Design the rod that carries the thrust of a 63 mm air cylinder from its piston to a fork. Measure from the shoulder that the fork tightens against, positive toward the piston.

- Fork: a 20 mm socket from 0 to 10 mm, then an M16 x 1.5 thread; the rod may reach -17 mm. A 3 mm lock pin crosses at -9 mm.
- Piston stack: seats on a shoulder at 144.3 mm, bore 14 mm, M12 x 1.25 thread behind it, end at 177.5 mm. An O-ring 11.5 x 1.5 seals inside the bore.
- The rod runs as 20 f7 in a bush and a lip seal. Drawn in, everything ahead of 35 mm stays outside.
- A spanner must hold it against 60 N m.
- Loads: 3,120 N push, 2,800 N pull, 98 N m of bending at the bush.
- Welding spatter.

Bending governs: 98 N m on a 20 mm section (785 mm³) is 125 MPa, and the thrust adds 10 MPa. C45 carries that. The running length is ground to 19.93 mm, and 0.02 mm of hard chrome brings it to 19.97 mm, within f7. Chrome also resists spatter and spares the lip seal.

Both shoulders are square, so fork and piston stack clamp against steel. The full diameter enters the fork's socket and takes the bending there. The thread relief at the fork has roots rounded to 1 mm, because a sharp corner there would start a crack. The relief at the piston, 10 mm in diameter, carries the pull and the clamping of the piston stack, so sharp roots would start a crack there too. Both are rounded to 0.5 mm, since the step up to the thread is only 1 mm high.

The flats, 17 mm across, begin just inside the socket's mouth and end well short of 35 mm, clear of the seal.

The O-ring's groove lies in the 14 mm seat. The lock pin's hole is drilled last, with the fork tightened on, since the thread decides where the fork stops.

CAD program (build123d, mm):

```python
"""Piston rod. Its flats face Z. X points to the piston, and the shoulder for the fork is at X = -35: add 35 to X for the brief's measure."""

from build123d import *

STROKE = 50
ROD_D = 20
TRAVEL = STROKE + 0.3  # from stop to stop: the stroke is 50 +1.0/0
EDGE = 0.5  # lead-in chamfer
SLIP = 0.04  # play, on the diameter
CHROME = 0.02  # on the rod
PIVOT_X = 27
SPIGOT_END = 60
RECESS_DEPTH = 1
ROD_TIP = -52
ROD_THREAD = 16
ROD_THREAD_L = 14
ROD_SHOULDER = -35
ROD_RELIEF_R, PISTON_RELIEF_R = 1, 0.5  # at the roots of the two thread reliefs
ROD_FLATS, ROD_FLAT_X, ROD_FLAT_L, ROD_FLAT_TURN = 17, -21, 11.5, 36
FRONT_FLOOR = SPIGOT_END - RECESS_DEPTH
PISTON_X = FRONT_FLOOR + TRAVEL
SEAT_D = 14
SEAT_END = 124.5
ROD_END = 142.5
PISTON_THREAD = 12
PISTON_RING_X, PISTON_RING_ROOT, PISTON_RING_W = 119.5, 11.6, 2  # for an O-ring 11.5 x 1.5
FORK_X = PIVOT_X - 97
SPRING_PIN_X = 26
SPRING_PIN_D = 3


def polygon(points, plane=Plane.XY):
    """A flat face through these corners."""
    return plane * Face(Wire.make_polygon([(a, b, 0) for a, b in points]))


def about_x(profile):
    """The half section of a round piece along X, from (diameter, x) corners."""
    return polygon([(x, d / 2) for d, x in profile])


def groove(d, root, start, end):
    return [(d, start), (root, start), (root, end), (d, end)]


def radial(x, angle, radius):
    """A place on the cylinder whose Z points outward."""
    return Location((x, 0, 0), (-angle, 0, 0)) * Location((0, 0, radius))


ROD_RUN = ROD_D - 0.03 - 2 * CHROME  # 20 f7 once it is chromed
ROD = [(ROD_THREAD - 2.4, ROD_TIP), (ROD_THREAD, ROD_TIP + 1.2), (ROD_THREAD, ROD_TIP + ROD_THREAD_L), (ROD_THREAD - 2.2, ROD_TIP + ROD_THREAD_L),
       (ROD_THREAD - 2.2, ROD_SHOULDER), (ROD_RUN - 1, ROD_SHOULDER), (ROD_RUN, ROD_SHOULDER + 1.5), (ROD_RUN, PISTON_X - 0.3), (ROD_RUN - 0.6, PISTON_X),
       (SEAT_D - SLIP, PISTON_X), *groove(SEAT_D - SLIP, PISTON_RING_ROOT, PISTON_RING_X, PISTON_RING_X + PISTON_RING_W),
       (SEAT_D - SLIP, SEAT_END - EDGE), (SEAT_D - SLIP - 2 * EDGE, SEAT_END), *groove(PISTON_THREAD, PISTON_THREAD - 2, SEAT_END, SEAT_END + 2.5)[1:],
       (PISTON_THREAD, ROD_END - 1), (PISTON_THREAD - 2, ROD_END)]

with BuildPart() as rod:
    with BuildSketch() as half:
        add(about_x([(0, ROD_TIP), *ROD, (0, ROD_END)]))
        for (root, _), radius in ((ROD[3], ROD_RELIEF_R), (ROD[-4], PISTON_RELIEF_R)):
            fillet(half.vertices().filter_by(lambda v: abs(2 * v.Y - root) < 0.01 and v.X < ROD_END - 1), radius)
    revolve(axis=Axis.X)
    for side in (1, -1):
        flat = [(ROD_FLAT_X + way * (ROD_FLAT_L / 2 + rise), side * (ROD_FLATS / 2 + rise)) for way, rise in ((-1, 2), (-1, 0), (1, 0), (1, 2))]
        extrude(polygon(flat, Plane.XZ), amount=ROD_D, both=True, mode=Mode.SUBTRACT)
    with Locations(radial(FORK_X + SPRING_PIN_X, -ROD_FLAT_TURN, 0)):
        Cylinder(SPRING_PIN_D / 2, ROD_D, mode=Mode.SUBTRACT)

result = rod.part
```
